Grooved rollers carry a small carriage along two round shafts. Half of the rollers are adjustable; the others each run on the pin wanted here, which sets their place.
- Roller: bore 5 mm, inner ring 8 mm wide and 8.5 mm outside. The outer ring must turn freely.
- A 1 mm washer lies between the roller and the carriage.
- Carriage: a 5 mm hole, plain for the first 5 mm and then threaded M5, comes out on the tool face 12.5 mm above the washer's seat. Nothing may stand above that face.
- The pin goes in from below, and only its lower end can be reached.
- Worst load: 134 N along the pin, acting 10.5 mm off its axis, together with 257 N across it at the roller's middle.
- Make 1,600 a year.

It works like a shoulderless screw: the head clamps the roller's inner ring and the washer against the carriage, and the shank locates the roller. The shank is 4.99 mm and plain for 12 mm. That covers the ring and washer (9 mm) and 3 mm of the carriage's plain hole, so the pin is guided by a fit and not by its thread.

The M5 thread takes the remaining 9 mm. At 21 mm long, the pin ends 0.5 mm below the tool face. The head is 8.5 mm across, the same as the inner ring, so it never touches the outer one; a 4 mm hexagon socket turns it from below.

Where the shank enters the carriage, both loads together bend it with 134 x 10.5 + 257 x 5 = 2,690 N mm. On 4.99 mm that is about 220 MPa, close to yield for soft stainless, so it is turned from 42CrMo4 and nickel-plated.

CAD program (CadQuery, mm):

```python
"""Fixed pin. Like a screw: the head stands on z = 0, with the shank down.

It is drawn upside down: in the carriage the head is below, and z = 0 lies on the roller's inner ring, 9 mm under the washer's seat.
"""

import math
import cadquery as cq

DRILL_POINT = 0.3  # height of a 118 degree point, in diameters
LEAD_IN = 0.4  # chamfer on the head's rim
PIN_D = 4.99
PIN_HEAD_D = 8.5
PIN_HEAD_H = 4
PIN_L = 21
SOCKET_AF, SOCKET_DEPTH, SOCKET_DRILL = 4, 2.5, 2.9


def turned(outline):
    """A solid of revolution about z from points (radius, z)."""
    return cq.Workplane("XZ").polyline(outline).close().revolve(360, (0, 0, 0), (0, 1, 0))


def drilled(d, depth):
    """A blind hole from z = 0 down, with the drill's point."""
    return turned([(0, 0), (d / 2, 0), (d / 2, -depth), (0, -depth - DRILL_POINT * d)])


def hexagon(af, low, high):
    return cq.Workplane("XY").workplane(offset=low).polygon(6, 2 * af / math.sqrt(3)).extrude(high - low)


def socket(af=SOCKET_AF):
    """A hexagon socket from z = 0 down, with its pilot hole."""
    return hexagon(af, -SOCKET_DEPTH, 0).union(drilled(af, SOCKET_DRILL))


pin = (
    cq.Workplane("XY")
    .circle(PIN_HEAD_D / 2)
    .extrude(PIN_HEAD_H)
    .faces("<Z")
    .workplane()
    .circle(PIN_D / 2)
    .extrude(PIN_L)
    .faces("<Z")
    .edges()
    .chamfer(0.5)
    .faces(">Z")
    .edges()
    .chamfer(LEAD_IN)
    .cut(socket().translate((0, 0, PIN_HEAD_H)))
)

result = pin
```
